- Clicks a robotic thumb into three hand-set positions.
- Above it turns a ball of 11 mm radius with notches 0.9 mm deep and 55° flanks. The ball's axis is 11.4 mm above this part's top face and runs along its length; the pin there has 0.25 mm of play.
- It lies in a seat 38.8 × 10.4 mm, on a ledge 2.3 mm long at each end, with 2 mm of height up to the palm core.
- A window in the core, 12 × 12.4 mm, gives access to the ball.
- A separate steel spring pushes the middle up with 37 N in a notch and 68 N on a crest, moving about 0.7 mm.
- The thumb may sit in one notch for months, and the click must not fade.
- 50 a year.

Since a separate spring supplies the force, this part only has to guide a tooth. It is a flat leaf, 38.4 × 10 × 1.6 mm, resting on the two ledges. Seated in a notch it is straight, so it doesn't creep during months at rest.

On a crest its middle moves about 0.7 mm over a 34.2 mm span. The surface strain is 6 × 0.7 × 1.6 / 34.2² = 0.6%, which PETG takes for the moment of a click.

The tooth stands only 1.2 mm above the leaf, with a 1.5 mm nose radius. It wedges on both flanks before it reaches the notch's floor, which takes up the pin's play. Being low and 5 mm wide at its root, it resists the sideways push.

Between the ledges the leaf narrows to 9.2 mm, so it clears the walls. It is printed flat and solid, in 0.1 mm layers that keep the nose round.

CAD program (CadQuery, mm):

```python
"""Thumb ratchet. A leaf on two ledges, which guides a low, blunt tooth; its waist clears the walls. Seated, the leaf is straight and the spring does
the pressing: the tooth is drawn into its notch by the swing pin's play, which it takes up. It holds 0.45 N m and clicks over at 0.8."""

from math import radians, sin
import cadquery as cq

FAR = 150  # reach of a cutting body
LEAD_IN = 0.4
CORE_BOTTOM = 7
PIN_PLAY = 0.25
SWING_LEVEL = 18
BALL_R = 11
NOTCH_DEPTH = 0.9
NOTCH_FLANK = 55
LEAF_LENGTH = 38.4
LEAF_WIDTH = 10
LEAF_WAIST = 9.2
LEAF_THICK = 1.6
LEAF_PLAY = 0.4
LEAF_SEAT = 2.1
TOOTH_WIDTH, TOOTH_LENGTH, TOOTH_R = 5, 6.6, 1.5

seated = SWING_LEVEL - BALL_R + NOTCH_DEPTH - TOOTH_R / sin(radians(NOTCH_FLANK))
nose = seated + PIN_PLAY - CORE_BOTTOM + LEAF_PLAY

waist = (
    cq.Workplane("XY")
    .rarray(LEAF_WAIST + LEAF_WIDTH, 1, 2, 1)
    .rect(LEAF_WIDTH, LEAF_LENGTH - 2 * LEAF_SEAT)
    .extrude(-LEAF_THICK)
    .edges("|Z")
    .fillet(2)
)
leaf = (
    cq.Workplane("XY")
    .rect(LEAF_WIDTH, LEAF_LENGTH)
    .extrude(-LEAF_THICK)
    .edges("|Z")
    .chamfer(LEAD_IN)
    .cut(waist)
)

tooth = (
    cq.Workplane("XZ")
    .polyline([
        (-TOOTH_WIDTH / 2, 0),
        (TOOTH_WIDTH / 2, 0),
        (0.8 * TOOTH_R, nose + 0.5 * TOOTH_R),
        (-0.8 * TOOTH_R, nose + 0.5 * TOOTH_R),
    ])
    .close()
    .extrude(TOOTH_LENGTH / 2, both=True)
    .union(cq.Workplane("XZ").center(0, nose).circle(TOOTH_R).extrude(TOOTH_LENGTH / 2, both=True))
    .intersect(cq.Workplane("XY").box(FAR, FAR, FAR, centered=(True, True, False)))
)

result = leaf.union(tooth)
```
